All distances run from the shoulder of the motor's shaft.

- Carries a servo motor's torque down to the centre wheel of a robot's swivel axis.
- Motor shaft: 35 mm across, 49 mm long, with a 10 x 8 x 40 key and an M8 thread in its end.
- Wheel: 104 teeth, module 2, 20°, from 187 to 215 mm; centre distance 124 mm.
- Support bearing: 45 x 68 x 12 mm, at 155 to 167 mm. It is pushed on from the toothed end.
- Room: 92 mm across down to the bearing, 48 mm across beyond 170 mm.
- Load: 60 N m peak, up to 4,200 rpm, both directions.
- Runs in grease. Teeth of quality 6, as servo gears want; the shop has no machine to hone flanks after hardening.
- Yearly need: 800.

The centre distance leaves 2 x 124/2 - 104 = 20 teeth. Their tips are 44 mm across, so the 45 mm bearing slides over them.

I make hub, shaft and teeth in one piece of 16MnCr5: turned, hobbed and case-hardened, with bore and journal ground and the flanks honed. A separate gear would need another joint in a 48 mm pocket. The teeth are 31 mm wide and overlap the 28 mm wheel at both ends.

Cut to their last size and then hardened, the teeth would come out at about quality 8 or 9 and miss the 6 that is asked for; at 4,200 rpm they run at 8.8 m/s. So the hob leaves 0.03 mm on each flank, and a gear shop hones them after hardening, to the drawn size and quality 6. The model shows the teeth as honed.

Peak torque gives 60/0.020 = 3,000 N at the teeth. Between teeth and journal the neck is 34 mm, below the 35 mm root, so the hob can run out. With its 15 mm bore it sees about 28 MPa in bending.

The 35 mm bore ends in a 44 mm relief, where the keyway tool runs out. Behind it an 18 mm web takes the head of an M8 screw, which is reached through the 15 mm hole from the toothed end and draws the pinion onto the motor's shoulder.

The model, in CadQuery:

```python
"""Swivel pinion."""

import math
import cadquery as cq

LEAD = 0.5  # lead-in chamfer
TIGHT = 0.01
KEY_PLAY = 0.01
CLEARANCE = {3: 3.4, 4: 4.5, 5: 5.5, 6: 6.6, 8: 9, 10: 11, 12: 13.5, 16: 17.5}
COUNTERBORE = {4: 8, 5: 10, 6: 11, 8: 15, 10: 18, 12: 20, 16: 26}


def polar(radius, angle):
    return radius * math.cos(math.radians(angle)), radius * math.sin(math.radians(angle))


# The teeth are drawn as honed after hardening; the hob leaves 0.03 mm more on each flank
MODULE, PRESSURE_ANGLE, BACKLASH = 2, 20, 0.04  # each tooth is thinned by the last


def involute(base, radius):
    angle = math.acos(min(base / radius, 1))
    return math.tan(angle) - angle


def spur(teeth, width):
    """Involute teeth, the first on +x."""
    pitch = MODULE * teeth / 2
    base, root, tip = pitch * math.cos(math.radians(PRESSURE_ANGLE)), pitch - 1.25 * MODULE, pitch + MODULE
    half = (math.pi * MODULE / 2 - BACKLASH) / (2 * pitch) + involute(base, pitch)
    radii = [base + (tip - base) * (k / 4) ** 1.4 for k in range(5)]
    flank = [(r, math.degrees(half - involute(base, r))) for r in radii]
    wide, land = flank[0][1], flank[-1][1]
    outline = cq.Workplane("XY").moveTo(*polar(root, -wide))
    for k in range(teeth):
        here, on = 360 * k / teeth, 360 * (k + 1) / teeth
        outline = (
            outline.lineTo(*polar(base, here - wide))
            .spline([polar(r, here - a) for r, a in flank[1:]], includeCurrent=True)
            .threePointArc(polar(tip, here), polar(tip, here + land))
            .spline([polar(r, here + a) for r, a in flank[-2::-1]], includeCurrent=True)
            .lineTo(*polar(root, here + wide))
            .threePointArc(polar(root, (here + on) / 2), polar(root, on - wide))
        )
    return outline.close().extrude(width)


BEARING_BORE, BEARING_WIDTH = 45, 12  # 6909
KEY_SHAFT, KEY_WIDTH, KEY_HEIGHT, KEY_DEPTH = 35, 10, 8, 5
KEY_HUB = round(KEY_SHAFT / 2 - KEY_DEPTH + KEY_HEIGHT + 0.1, 1)  # from the axis to the floor of the hub's keyway
END_TAP = 8
MAIN_PINION = 20
PINION_WIDTH = 31

SWIVEL_PINION_LENGTH, SWIVEL_JOURNAL, SWIVEL_PINION_WEB = 216, 155, (56, 74)  # from the motor's shoulder

rim = SWIVEL_PINION_LENGTH - PINION_WIDTH
journal_end = SWIVEL_JOURNAL + BEARING_WIDTH + 1
journal = (BEARING_BORE + TIGHT) / 2
shaft = (
    cq.Workplane("XZ")
    .polyline([
        (0, 0),
        (27 - LEAD, 0), (27, LEAD), (27, 80 - LEAD), (27 - LEAD, 80),
        (25, 80), (25, SWIVEL_JOURNAL - LEAD), (25 - LEAD, SWIVEL_JOURNAL),
        (journal, SWIVEL_JOURNAL), (journal, journal_end - LEAD), (journal - LEAD, journal_end),
        (17, journal_end), (17, rim),
        (0, rim),
    ])
    .close()
    .revolve(360, (0, 0, 0), (0, 1, 0))
)

bore_end = SWIVEL_PINION_WEB[0] - 8
bore = (
    cq.Workplane("XZ")
    .polyline([
        (0, 0),
        (KEY_SHAFT / 2 + LEAD, 0), (KEY_SHAFT / 2, LEAD),
        (KEY_SHAFT / 2, bore_end - LEAD), (KEY_SHAFT / 2 + LEAD, bore_end),
        (22, bore_end), (22, SWIVEL_PINION_WEB[0]),
        (0, SWIVEL_PINION_WEB[0]),
    ])
    .close()
    .revolve(360, (0, 0, 0), (0, 1, 0))
)
keyway = cq.Workplane("XY").box(
    KEY_HUB, KEY_WIDTH + KEY_PLAY, SWIVEL_PINION_WEB[0] - 4, centered=(False, True, False)
)

result = (
    shaft.union(spur(MAIN_PINION, PINION_WIDTH).translate((0, 0, rim)))
    .cut(bore)
    .cut(keyway)
    .faces(">Z")
    .workplane(origin=(0, 0, 0))
    .cboreHole(
        CLEARANCE[END_TAP],
        COUNTERBORE[END_TAP],
        SWIVEL_PINION_LENGTH - SWIVEL_PINION_WEB[1],
        depth=SWIVEL_PINION_LENGTH - SWIVEL_PINION_WEB[0] + 1,
    )
)
```
